One part should serve three kinds of joint in a small carrier, each closed by an M8 button-head screw into the end of a shaft:

- a wheel hub on its axle: 25 mm bore with a 0.5 mm chamfer and a keyway that reaches 15.8 mm from the axis; hub face 46 mm across;
- a plate on top of four posts: 16 mm holes;
- the same posts under a floor plate: 16 mm holes, close to the ground.

In each, the shaft ends 0.5 mm below the face, so the part must bridge the hole. The screw's head is 14 mm across, and the clamp force is 8 kN. Beside the posts, other parts begin 21 mm from the axis. Ten per carrier make 1,200 a year.

The hub decides the size. Its keyway reaches 15.8 mm from the axis, so I make the disc 36 mm across; it covers the keyway and still clears what stands 21 mm from a post.

The thickness comes from bridging the 25 mm bore. From the head's edge to the chamfer is 13 - 7 = 6 mm. As a ring, the disc must resist 8,000 x 6 / 2π = 7.6 N m. At 4 mm its section has 13.5 x 4² / 6 = 36 mm³, and the mean bending stress is 212 MPa. In so wide a ring the stress rises toward the hole, to 7,640 x 6 / (4² x 4.5 x ln(18 / 4.5)) = 459 MPa, so the hole's edge yields a little at the first tightening. The disc dishes only when its whole section yields, which in S235 takes 235 x 13.5 x 4² / 4 = 12.7 N m, 1.7 times the load. At 3 mm it would take 7.1 N m, and the disc would dish. More than 4 would only cost ground clearance under the floor.

The hole is 9 mm, for M8. At 1,200 a year the discs are laser-cut from sheet, tumbled to take off the burr, and zinc plated.

CAD program (FreeCAD, mm):

```python
"""End washer."""

import FreeCAD as App
import Part
from FreeCAD import Vector

CLEAR = {3: 3.4, 4: 4.5, 5: 5.5, 6: 6.6, 8: 9, 10: 11}
WASHER_D = 36
WASHER_T = 4

d = WASHER_D
bore = CLEAR[8]
t = WASHER_T

washer = Part.makeCylinder(d / 2, t)
hole = Part.makeCylinder(bore / 2, t + 2, Vector(0, 0, -1))

result = washer.cut(hole)
Part.show(result)
```
